The solenoid of a small crane claw needs a former for 1,170 turns of 0.355 mm enamelled wire, 13 layers of 90. It sits in a steel housing with a 28 mm bore, in a space 40.0 mm long that starts at a 2 mm thick pole disc; from one end a 13.55 mm pole stem enters it, from the other a 13.44 mm brass sleeve. The winding's two ends leave through 3 mm holes in the disc, 9.2 mm to each side of the axis, and must be insulated from it. A thermal fuse, 2.1 mm thick and 6.5 mm long, has to lie against the turns. The coil takes 43 W for one second and about 5 W on average, and the winding may reach 130 °C before the fuse opens. Quantity: 3,000 a year.

Heat rules out acetal, so this is moulded in glass-filled nylon, PA6-GF30. Every millimetre of plastic costs copper: the tube is 15.9 mm outside over a 13.7 mm bore, 1.1 mm of wall at the middle. The bore widens slightly toward both ends, so two core pins draw out.

At 39.8 mm long and 27.6 mm across, it has 0.2 mm to spare in the housing, endways and all round. The room between the flanges is 35.1 mm, or 0.39 mm for each of 90 turns side by side.

One flange is 1.5 mm, the other 3.2 mm. The thick one has two grooves, 2.2 mm wide and deep, that lead the wire's ends out under the winding; the fuse fits in one, within 0.1 mm of the turns. Two hollow pegs, 2.9 mm across with a 1.3 mm bore, go through the pole disc. They insulate the leads and stop the bobbin turning.

CAD program (build123d, mm):

```python
"""Bobbin. Two bushes take the leads through the pole piece and keep the bobbin from turning. Two grooves in the thick flange lead
the wire's ends to them under the winding, from the core and from the rim; the thermal fuse lies in one, against the turns."""

import math
from build123d import *

DRAFT = 1
SLOPE = math.tan(math.radians(DRAFT))
END_PLAY = 0.2
BODY_TOP = 66
BODY_END = 6
POLE_DISC = (27.9, 2)
POLE_DISC_Z = 18
LEAD_R = 9.2
LEAD_BUSH = 2.9
LEAD_BORE = 1.3
LEAD_GROOVE = 2.2
BOBBIN_D = 27.6
BOBBIN_BORE = 13.7
BOBBIN_TUBE = 15.9
BOBBIN_FOOT = 3.2
BOBBIN_FLANGE = 1.5
BOBBIN_Z = POLE_DISC_Z + POLE_DISC[1]
BOBBIN_L = BODY_TOP - BODY_END - BOBBIN_Z - END_PLAY


def outline(points, plane=Plane.XY):
    """A closed outline on a plane; a third number rounds that corner."""
    with BuildSketch(plane) as sketch:
        with BuildLine():
            Polyline([p[:2] for p in points], close=True)
        make_face()
        for x, y, radius in [p for p in points if len(p) == 3]:
            fillet(sketch.vertices().sort_by_distance((x, y, 0))[0], radius)
    return sketch.sketch


def lathe_section(points):
    """Half the section of a round piece, as radius and height."""
    return outline(points, Plane.XZ)


def discs(plane, diameter, places):
    """Circles on a plane, for holes."""
    with BuildSketch(plane) as sketch:
        with Locations(*places):
            Circle(diameter / 2)
    return sketch.sketch


LEADS = [(0, side * LEAD_R) for side in (1, -1)]

rim, bore, core, flare = BOBBIN_D / 2, BOBBIN_BORE / 2, BOBBIN_TUBE / 2, 0.2
mouth = bore + BOBBIN_L / 2 * SLOPE * 0.6
with BuildPart() as bobbin:
    revolve(lathe_section([(mouth, 0), (rim, 0), (rim, BOBBIN_FOOT - flare), (core, BOBBIN_FOOT), (core, BOBBIN_L - BOBBIN_FLANGE), (rim, BOBBIN_L - BOBBIN_FLANGE + flare),
                           (rim, BOBBIN_L), (mouth, BOBBIN_L), (bore, BOBBIN_L / 2)]), Axis.Z)
    with BuildSketch(Plane.YZ):
        with Locations(*[(y, BOBBIN_FOOT - LEAD_GROOVE / 2) for _, y in LEADS]):
            Rectangle(LEAD_GROOVE, LEAD_GROOVE)
    extrude(amount=rim, both=True, taper=-DRAFT, mode=Mode.SUBTRACT)
    extrude(discs(Plane.XY, LEAD_BUSH, LEADS), -POLE_DISC[1], taper=DRAFT)
    extrude(discs(Plane.XY, LEAD_BORE, LEADS), POLE_DISC[1], both=True, mode=Mode.SUBTRACT)

result = bobbin.part
```
